This is the front half of a prosthetic finger's inner link; a removable cap closes its back from y 0.5. Datum: knuckle axis x, z toward the tip, y toward the back of the hand.

- A second hinge lies at z 46. Both bend 90 degrees. The neighbours' faces slope 38 degrees from square at the knuckle and 48 at the second hinge.
- The palm offers hollows of radius 1.6 about the knuckle, x ±4.6 to ±8. The fingertip brings rollers of radius 1.5, x ±4.6 to ±7.
- A 1 mm strip at y 0 crosses each hinge, 8.6 wide, 14 wide from 9.7 to 12.5 mm out, with a 3 mm hole at 8.6.
- The cap's ST2.2 x 9.5 screw bears at y 8, z 23. Its teeth hook behind the strips' wide ends: 7.3 to 9.7 mm from each hinge, from x ±4.6 outward, down to y -1.7.
- A 0.8 mm cord enters at y -5.8, leaves at -3.1, and pulls up to 82 N.
- A bonded oval pad, 18 x 10, has its back at y -9.1, z 25, and takes 28 N.
- Fingers stand at least 17.5 mm apart.
- 160 a year.

Each gap between links has to leave room for 90 degrees of bend, so this piece's end faces slope 52 degrees at the knuckle and 42 at the second hinge, making up what the neighbours leave.

The cord's 82 N would crush a thin strip, so rollers carry it. Two of 3 mm diameter and 3.4 mm length sit in the palm's hollows: 82 / (2 x 3 x 3.4) = 4 MPa. The far end has cups for the fingertip's rollers. A 3 mm peg at each end holds the strip by its hole.

The cord runs in a slot 1.6 mm wide, over lips of 1.5 mm radius, so it never bends over an edge. A 5 mm land in the middle takes one tapping screw for the cap. The pad's recess is 0.1 mm larger all round for glue. Halfway along, the rounded skin leaves its floor only 9 mm wide, so the pad stands 0.5 mm over the skin on each side, with no wall beside it. The gap under these edges, up to 0.4 mm, is to be filled with glue.

It is sintered in PA12 on its side, so that the pull runs along the layers and not across them.

The part in build123d (millimetres):

```python
"""Finger segment."""

import functools
import math
from build123d import *

PLAY, BOND = 0.3, 0.1  # between printed pieces; glue line
PILOT, CLEAR, HEAD_ROOM = 1.7, 2.5, 4.8  # holes for ST2.2 tapping screws
TENDON_D, TENDON_BORE = 0.8, 1.6
INNER = {"long": 46, "index": 43, "little": 39}
INNER_ROWS = [(0, 8.3, -11, 12), (0.5, 7.7, -10.3, 10.5), (1, 7.3, -10, 9.5)]  # share of the length, half width, front, back
KNUCKLE_VEE = (38, 52)
MIDDLE_VEE = (42, 48)
VEE_GAP = 0.55
LIGAMENT_WAIST = 8.6
LIGAMENT_T = 1
LIGAMENT_FREE, LIGAMENT_EAR, LIGAMENT_ARM = 2, 9.7, 12.5  # from the hinge: where it is clamped, its ears, its end
PEG_D = 3
PEG_Z = 8.6
PEG_TOP = 1.2
TOOTH_Y = -1.7
BED_PLAY = 0.2
ROLLER_R, ROLLER_PLAY, CUP_Y, CHEEK_L = 1.5, 0.1, 3.2, 7  # beside the ligament, rollers in cups bear the tendon's pull
CHEEK_X = LIGAMENT_WAIST / 2 + PLAY
KNUCKLE_HALF = 8
SEAM_Y = 0.1
LAND_D = 5
INNER_LAND_Y = 3.5
INNER_SEAT_Y = 8
PAD_W = 10
PAD_LENGTH = {"long": 18, "index": 18, "little": 12}
PAD_Y = -9.1
KNUCKLE_TENDON_Y, MIDDLE_TENDON_Y, LIP_R = (-9.1, -5.8), (-3.1, -3), 1.5  # below and above each hinge: the knuckle has about twice the middle joint's lever
SPRING_Y = 4.8
SPRING_Z = {"knuckle": 19.6, "middle": -16.9}
BAR_D = 1.6
HOOK_W = 1.2
CHANNEL_W = 4.8
SUBTRACT, INTERSECT = Mode.SUBTRACT, Mode.INTERSECT


def sin(angle):
    return math.sin(math.radians(angle))


def cos(angle):
    return math.cos(math.radians(angle))


def tan(angle):
    return math.tan(math.radians(angle))


def polar(radius, angle):
    return radius * cos(angle), radius * sin(angle)


def facing(point, direction):
    return Location(Plane(origin=point, z_dir=direction))


def block(x0, x1, y0, y1, z0, z1):
    return Solid.make_box(abs(x1 - x0), abs(y1 - y0), abs(z1 - z0), Plane((min(x0, x1), min(y0, y1), min(z0, z1))))


def rod(d, start, end):
    way = Vector(end) - Vector(start)
    return Solid.make_cylinder(d / 2, way.length, Plane(origin=start, z_dir=way))


def disc(d, z0, z1, x=0, y=0):
    return rod(d, (x, y, z0), (x, y, z1))


def prism(plane, corners, start, end, radius=0):
    """An outline on the plane, with rounded corners, extruded from start to end along the plane's normal."""
    face = Face(Wire.make_polygon([plane.from_local_coords((*corner, start)) for corner in corners]))
    return Solid.extrude(face.fillet_2d(radius, face.vertices()) if radius else face, plane.z_dir * (end - start))


def side_view(corners, half=12, radius=0):
    """An outline in (y, z), extruded to both sides along x."""
    return prism(Plane.YZ, corners, -half, half, radius)


def across(d, x0, x1):
    return rod(d, (x0, 0, 0), (x1, 0, 0))


def link(start, end, d, width):
    """A bar with round ends about two points on the plane x = 0."""
    along = (end - start).normalized() * d / 2
    side = along.rotate(Axis.X, 90)
    rim = Wire([Edge.make_line(start + side, end + side), Edge.make_three_point_arc(end + side, end + along, end - side),
                Edge.make_line(end - side, start - side), Edge.make_three_point_arc(start - side, start - along, start + side)])
    return Pos(-width / 2, 0, 0) * Solid.extrude(Face(rim), (width, 0, 0))


def point(place, *at):
    return (place * Pos(*at)).position


def screw_hole(length, grip, head=12):
    """Counterbore, clearance hole and pilot of a tapping screw whose head bears at z = 0."""
    return disc(HEAD_ROOM, 0, head).fuse(disc(CLEAR, -grip, 0), disc(PILOT, -length - 0.8, -grip))


def smooth(rows, places, s):
    """The row at place s, on curves that pass through the given rows and never overshoot them."""
    rates = [[(v - u) / (q - p) for u, v in zip(a, b)] for a, b, p, q in zip(rows, rows[1:], places, places[1:])]
    slopes = [rates[0], *([2 * p * q / (p + q) if p * q > 0 else 0 for p, q in zip(a, b)] for a, b in zip(rates, rates[1:])), rates[-1]]
    k = sum(s > p for p in places[1:-1])
    h = places[k + 1] - places[k]
    t = (s - places[k]) / h
    return [(1 + 2 * t) * (1 - t) ** 2 * a + t * (1 - t) ** 2 * h * p + t * t * (3 - 2 * t) * b + t * t * (t - 1) * h * q
            for a, b, p, q in zip(rows[k], rows[k + 1], slopes[k], slopes[k + 1])]


def oval(z, x0, x1, y0, y1, mid, front, back, hollow=0):
    """A closed section, widest at y = mid. front and back say how full its halves are: 2 an ellipse, 5 nearly square."""
    points = []
    for angle in range(60, 420, 15):
        n, deep = (back, y1 - mid) if sin(angle) > 0 else (front, mid - y0)
        u, v = polar((abs(cos(angle)) ** n + abs(sin(angle)) ** n) ** (-1 / n), angle)
        points.append(Vector((x0 + x1) / 2 + (x1 - x0) / 2 * u, mid + deep * v + (v < 0) * hollow * math.exp(-9 * u * u), z))
    return Wire([Edge.make_spline(points, periodic=True, parameters=list(range(len(points) + 1)))])


def lofted(rows, count):
    """A smooth solid along z through rows of oval()."""
    places = [0]
    for a, b in zip(rows, rows[1:]):
        places.append(places[-1] + math.hypot(b[0] - a[0], 2 * max(abs(v - u) for u, v in zip(a[1:5], b[1:5]))))
    return Solid.make_loft([oval(*smooth(rows, places, places[-1] * k / (count - 1))) for k in range(count)])


def flank(y, angle):
    """How far from the hinge the flank of a joint's gap lies, at depth y."""
    return -y * tan(angle) + VEE_GAP / cos(angle)


def edges_of_joint(x0, x1, y0, y1, z0, z1):
    return [block(side * x0, side * x1, y0, y1, z0, z1) for side in (-1, 1)]


def ligament_bed(way, half=9.3):
    """What a ligament and its cap's teeth take out of the piece above the hinge (way 1) or below it (-1)."""
    floor, ear = -LIGAMENT_T / 2, way * (LIGAMENT_EAR + BED_PLAY)
    return block(-CHEEK_X, CHEEK_X, floor, 2, 0, ear).fuse(
        block(-CHEEK_X, CHEEK_X, -4, 2, 0, way * LIGAMENT_FREE), block(-half, half, floor, 2, way * CHEEK_L, way * (LIGAMENT_ARM + BED_PLAY)),
        *edges_of_joint(CHEEK_X - BED_PLAY, half, TOOTH_Y - PLAY, 2, way * CHEEK_L, ear))


def peg(way, play=0):
    return rod(PEG_D + 2 * play, (0, -1, way * PEG_Z), (0, PEG_TOP + play, way * PEG_Z))


def rollers(half):
    return [*edges_of_joint(CHEEK_X, half, 0, ROLLER_R, 0, CHEEK_L), *(across(2 * ROLLER_R, side * CHEEK_X, side * half) for side in (-1, 1))]


def cups(half):
    return edges_of_joint(CHEEK_X, half, 0, CUP_Y, -CHEEK_L, -PLAY)


def roller_room(half=9.3):
    return across(2 * (ROLLER_R + ROLLER_PLAY), -half, half)


def land(z, top, play=0):
    return rod(LAND_D + 2 * play, (0, -1, z), (0, top, z))


def inner_screw(size):
    return facing((0, INNER_SEAT_Y, INNER[size] / 2), (0, 1, 0))


def pad_place(size):
    return Location(Plane(origin=(0, PAD_Y, INNER[size] / 2 + 2), x_dir=(0, 0, 1), z_dir=(0, -1, 0)))


def lip(y, angle, way=1):
    """The centre of the round lip over which a tendon at depth y leaves the flank above a hinge (way 1) or below it (-1)."""
    y -= LIP_R + TENDON_D / 2
    return Vector(0, y, way * (flank(y, angle) + LIP_R / cos(angle)))


KNUCKLE_LIP = lip(KNUCKLE_TENDON_Y[1], KNUCKLE_VEE[1])
MIDDLE_LIP = lip(MIDDLE_TENDON_Y[0], MIDDLE_VEE[0], -1)


def tendon_way(start, end, *mouths):
    """A tunnel behind two lips. mouths: the angles of the flanks at which it opens, at its start and, if so, at its end."""
    along = (end - start).normalized()
    roof = along.rotate(Axis.X, -90) * (LIP_R + TENDON_BORE)
    corners = [start, start + Vector(0, -sin(mouths[0]), -cos(mouths[0])) * 2 * LIP_R, start + roof - along * 10]
    corners += [end + roof + along * 10, end + Vector(0, -sin(mouths[1]), cos(mouths[1])) * 2 * LIP_R, end] if mouths[1:] else [end + roof, end]
    return side_view([(corner.Y, corner.Z) for corner in corners], TENDON_BORE / 2).cut(link(start, end, 2 * LIP_R - 0.02, 2 * TENDON_BORE))


@functools.cache
def inner_skin(size):
    return lofted([(share * (INNER[size] + 2) - 1, -w, w, front, back, -1, 2.4, 2.2) for share, w, front, back in INNER_ROWS], 4)


size = "long"

length = INNER[size]
middle = Pos(0, 0, length)
with BuildPart() as segment:
    add(inner_skin(size))
    add(side_view([*((y, flank(y, KNUCKLE_VEE[1])) for y in (SEAM_Y, -13)), *((y, length - flank(y, MIDDLE_VEE[0])) for y in (-13, SEAM_Y))]).fuse(
        *(middle * cup for cup in cups(12))), mode=INTERSECT)
    add([ligament_bed(1), middle * ligament_bed(-1), middle * roller_room()], mode=SUBTRACT)
    add([land(length / 2, INNER_LAND_Y), peg(1), middle * peg(-1), *rollers(KNUCKLE_HALF)])
    add([tendon_way(KNUCKLE_LIP, point(middle, *MIDDLE_LIP), KNUCKLE_VEE[1], MIDDLE_VEE[0]), inner_screw(size) * screw_hole(9.5, INNER_SEAT_Y - INNER_LAND_Y)], mode=SUBTRACT)
    add(middle * Pos(0, SPRING_Y, SPRING_Z["middle"] + BAR_D / 2) * across(CHANNEL_W, -HOOK_W / 2, HOOK_W / 2), mode=SUBTRACT)  # only for the little finger's shorter link, where the screw's land would meet a spring's hook in the cap; here it cuts nothing
    with BuildSketch(Plane(pad_place(size))):
        Ellipse(PAD_LENGTH[size] / 2 + BOND, PAD_W / 2 + BOND)
    extrude(amount=4, mode=SUBTRACT)

result = segment.part
```
